- Left side wall of a humanoid's thigh; a mirrored plate faces it. 40 a year, indoors.
- Datum: knee axis, X to the hip, Y forward, inner face.
- Main axles at (0, 0) and (420, 0): 12 mm spigots, M6 screws, 25 mm washers.
- Rocker axles at (61.5, −33.5) and (348.5, 7): 12 mm spigots, M4, 20 mm washers.
- Actuator anchors at (115.5, −49.5) and (303.5, 49): 15 mm spigots, M4, 20 mm washers. Through each spigot runs a pin that ends 7 mm from the inner face; the M4 holds the washer tight on it as a head, and a screw at the pin's far end pulls that head onto the plate.
- Washers are 3 mm thick. Spigots stand at most 6.5 mm proud; the screws must clamp the plate, not the spigot.
- Spacers, 18 mm across, at (127.5, −5) and (318.5, −22.5): enter 1.5 mm, M6.
- Dowels: 4 mm at (−20, 0) and (440, 0); 3 mm, 3 mm proud, at (103.8, −47) and (314.4, 43.9).
- M3 places for cable clips.
- Load: 2.8 kN at the front anchor, along the thigh.
- Everything, screw heads included, within 20 mm of the inner face.

The plate ties six loaded points together, so I make it a lattice: a rim round the outer bosses and ribs from boss to boss. It is milled from 7075-T6 plate, which gives all the bores their positions in one piece.

It is 16 mm thick. Counterbores 9 mm deep sink washers and heads and leave a 7 mm floor, so a 6.5 mm spigot ends 0.5 mm short and the screw clamps the plate. At the anchors the pin ends level with the floor, and its pull from the far end draws the washer onto the plate. The front anchor's spigot bears on about 5.7 mm of that floor: 2,800 / (15 × 5.7) = 33 MPa.

The rim is 4 mm wide, the ribs 3.5 mm and one diagonal strut 5 mm. Pockets 10 mm deep leave 6 mm, and most are then opened right through, except for a 4 mm ledge that stiffens rim and ribs. Inner corners have a 3.2 mm radius, so a 6 mm cutter can run round them. Tabs at both ends carry the 4 mm dowel holes, and five small bosses hold the M3 clip holes.

The part in CadQuery (millimetres):

```python
"""Left thigh plate."""

from math import acos, atan2, cos, degrees, dist, radians, sin, tan
import cadquery as cq


def polar(r, angle, about=(0, 0)):
    return (about[0] + r * cos(radians(angle)), about[1] + r * sin(radians(angle)))


def heading(a, b):
    return degrees(atan2(b[1] - a[1], b[0] - a[0]))


CLEAR = {3: 3.4, 4: 4.5, 5: 5.5, 6: 6.6}
DRILL_POINT = 140
REAM_STOCK, REAM_PAST = 0.2, 0.6  # a dowel hole is drilled this much smaller and deeper
LEAD = 0.4  # lead-in chamfer of bores and shaft ends
DOWEL_ROOM = 0.3  # over the end of a dowel, which is shut in between two blind holes
BORE = 15
PLATE_T = 16
THIGH = 420
KNEE, HIP = (0, 0), (THIGH, 0)
KNEE_ROCKER_AT, HIP_ROCKER_AT = (61.5, -33.5), (348.5, 7)
HIP_ANCHOR_AT, KNEE_ANCHOR_AT = (115.5, -49.5), (303.5, 49)
SPACERS_AT = [(127.5, -5), (318.5, -22.5)]
MAIN_BOSS_R, BOSS_R, SPACER_BOSS_R = 16.5, 14, 9
MAIN_CBORE, BOSS_CBORE, SPACER_CBORE, CBORE_DEPTH, SPACER_CBORE_DEPTH = 26, 21, 13, 9, 11
RIM, RIB, LEDGE, BOSS_LEDGE, POCKET_DEPTH, CORNER_R = 4, 3.5, 4, 1.5, 10, 3.2
LOW_CROSS, MID_CROSS, FRONT_NODE = (142, -18), (243, 1.5), (192, 42)
RIBS = [((93, 29), SPACERS_AT[0]), (SPACERS_AT[0], LOW_CROSS), (LOW_CROSS, (177, -52)), ((124, -40), LOW_CROSS), (LOW_CROSS, FRONT_NODE),
        (FRONT_NODE, MID_CROSS), (MID_CROSS, (287, -34)), ((178, -52), MID_CROSS), (MID_CROSS, (300, 44)), (KNEE_ANCHOR_AT, HIP_ROCKER_AT),
        (HIP_ROCKER_AT, (378, -20)), ((287, -34), (344, 4)), ((378, -20), (414, 18))]
STRUT, STRUT_W = ((18, 12), (106, -43)), 5
TAB_END, TAB_W, TAB_HOLE_AT, TAB_HOLE = 23.5, 14, 20, 4
CLIP_HOLES = [(18.5, 15), (61, -18.5), (186, -48.5), (297, -31), (386, -17)]
CLIP_BOSS_R = 3.5
BLIND_POCKETS = [(88, -42), (399, -10)]
SPACER_SEAT_D = 18.2
SPACER_SEAT = 1.5
BRIDGE_ANGLES = (168, -25)  # direction from the hip's and the knee's anchor to its 3 mm dowel, in degrees from X
ANCHOR_DOWEL, ANCHOR_DOWEL_AT, ANCHOR_DOWEL_DEPTH = (3, 8), 12, 5  # the dowel's diameter and length, its distance from the anchor's axis, and its depth in the anchor
PLATE_DOWEL_DEPTH = ANCHOR_DOWEL[1] - ANCHOR_DOWEL_DEPTH + DOWEL_ROOM
SPIGOT_D = 12


def belt(*wheels):
    """The wire of a belt that runs counter-clockwise round wheels (x, y, r)."""
    runs = []
    for (*a, ra), (*b, rb) in zip(wheels, wheels[1:] + wheels[:1]):
        out = heading(a, b) - degrees(acos((ra - rb) / dist(a, b)))
        runs.append((polar(ra, out, a), polar(rb, out, b), out))
    outline = cq.Workplane("XY").moveTo(*runs[0][0])
    for (_, end, out), (on, _, next_out), (*centre, r) in zip(runs, runs[1:] + runs[:1], wheels[1:] + wheels[:1]):
        wrap = (next_out - out) % 360
        outline = outline.lineTo(*end).threePointArc(polar(r, out + wrap / 2, centre), on)
    return outline.close().val()


def rounded(face, r):
    """The pocket as a cutter of radius r leaves it."""
    return face.outerWire().offset2D(-r)[0].offset2D(r)[0]


def holds(face, point):
    return face.distance(cq.Vertex.makeVertex(*point, 0)) < 1e-6


def point_of(d):
    return d / 2 / tan(radians(DRILL_POINT / 2))


def seat(d, depth, both=False):
    """A bore that goes up from the origin, with a lead-in at its mouth, or at both."""
    r = d / 2
    top = [(r + LEAD, depth), (r, depth - LEAD)] if both else [(r, depth)]
    return (
        cq.Workplane("XZ")
        .polyline([(0, 0), (0, depth), *top, (r, LEAD), (r + LEAD, 0)])
        .close()
        .revolve(360, (0, 0), (0, 1))
    )


def dowel_hole(d, depth):
    """A blind reamed hole that goes up from the origin."""
    core, deep = d - REAM_STOCK, depth + REAM_PAST
    return (
        cq.Workplane("XZ")
        .polyline([(0, 0), (0, deep + point_of(core)), (core / 2, deep), (core / 2, depth), (d / 2, depth), (d / 2, LEAD), (d / 2 + LEAD, 0)])
        .close()
        .revolve(360, (0, 0), (0, 1))
    )


MAIN_AXES, ROCKER_AXES, ANCHORS = [KNEE, HIP], [KNEE_ROCKER_AT, HIP_ROCKER_AT], [HIP_ANCHOR_AT, KNEE_ANCHOR_AT]
TAB_HOLES = [(-TAB_HOLE_AT, 0), (THIGH + TAB_HOLE_AT, 0)]
PLATE_BORES = [(MAIN_AXES, SPIGOT_D, MAIN_CBORE, CBORE_DEPTH), (ROCKER_AXES, SPIGOT_D, BOSS_CBORE, CBORE_DEPTH), (ANCHORS, BORE, BOSS_CBORE, CBORE_DEPTH)]
ANCHOR_DOWELS = [polar(ANCHOR_DOWEL_AT, angle, at) for at, angle in zip(ANCHORS, BRIDGE_ANGLES)]


def thigh_hull(inset=0):
    return belt((*KNEE, MAIN_BOSS_R - inset), (*HIP_ANCHOR_AT, BOSS_R - inset), (*HIP, MAIN_BOSS_R - inset), (*KNEE_ANCHOR_AT, BOSS_R - inset))


def thigh_outline():
    outline = (
        cq.Sketch()
        .push([(THIGH / 2, 0)])
        .rect(THIGH + 2 * TAB_END, TAB_W)
        .reset()
        .vertices()
        .fillet(CORNER_R)
        .reset()
        .face(thigh_hull())
        .push([KNEE_ROCKER_AT])
        .circle(BOSS_R)
        .reset()
        .clean()
    )
    return outline.faces().val().outerWire().offset2D(CORNER_R + 1)[0].offset2D(-CORNER_R - 1)[0]


def thigh_bays(ledge, boss_ledge):
    """What lies between rim, ribs and bosses, less a ledge along them."""
    field = cq.Sketch().face(thigh_hull(RIM + ledge))
    for (a, b), width in [*((rib, RIB) for rib in RIBS), (STRUT, STRUT_W)]:
        middle = ((a[0] + b[0]) / 2, (a[1] + b[1]) / 2)
        field = field.push([middle]).slot(dist(a, b), width + 2 * ledge, heading(a, b), mode="s")
    for places, r in ((MAIN_AXES, MAIN_BOSS_R + boss_ledge), (ROCKER_AXES + ANCHORS, BOSS_R + boss_ledge), (SPACERS_AT, SPACER_BOSS_R + boss_ledge),
                      (CLIP_HOLES, CLIP_BOSS_R + ledge)):
        field = field.push(places).circle(r, mode="s")
    bays = field.reset().clean().faces().vals()
    return [rounded(bay, CORNER_R) for bay in bays if bay.Area() > 150 and not (ledge and any(holds(bay, p) for p in BLIND_POCKETS))]


def prism(wires, height):
    return cq.Workplane("XY").add(wires).toPending().extrude(height)


def make_left_thigh_plate():
    top = cq.Workplane("XY", origin=(0, 0, PLATE_T))
    pockets = prism(thigh_bays(0, 0), POCKET_DEPTH).translate((0, 0, PLATE_T - POCKET_DEPTH))
    windows = prism(thigh_bays(LEDGE, BOSS_LEDGE), PLATE_T)
    plate = prism([thigh_outline()], PLATE_T).cut(pockets).cut(windows)
    for places, d, cbore, depth in PLATE_BORES:
        plate = plate.copyWorkplane(top).pushPoints(places).cboreHole(d, cbore, depth)
    plate = plate.copyWorkplane(top).pushPoints(SPACERS_AT).cboreHole(CLEAR[6], SPACER_CBORE, SPACER_CBORE_DEPTH)
    for places, bore in (*((places, seat(d, PLATE_T - depth, True)) for places, d, _, depth in PLATE_BORES), (SPACERS_AT, seat(SPACER_SEAT_D, SPACER_SEAT)),
                         (TAB_HOLES, seat(TAB_HOLE, PLATE_T)), (ANCHOR_DOWELS, dowel_hole(ANCHOR_DOWEL[0], PLATE_DOWEL_DEPTH))):
        for x, y in places:
            plate = plate.cut(bore.translate((x, y, 0)))
    return plate.copyWorkplane(top).pushPoints(CLIP_HOLES).hole(3)


result = make_left_thigh_plate()
```
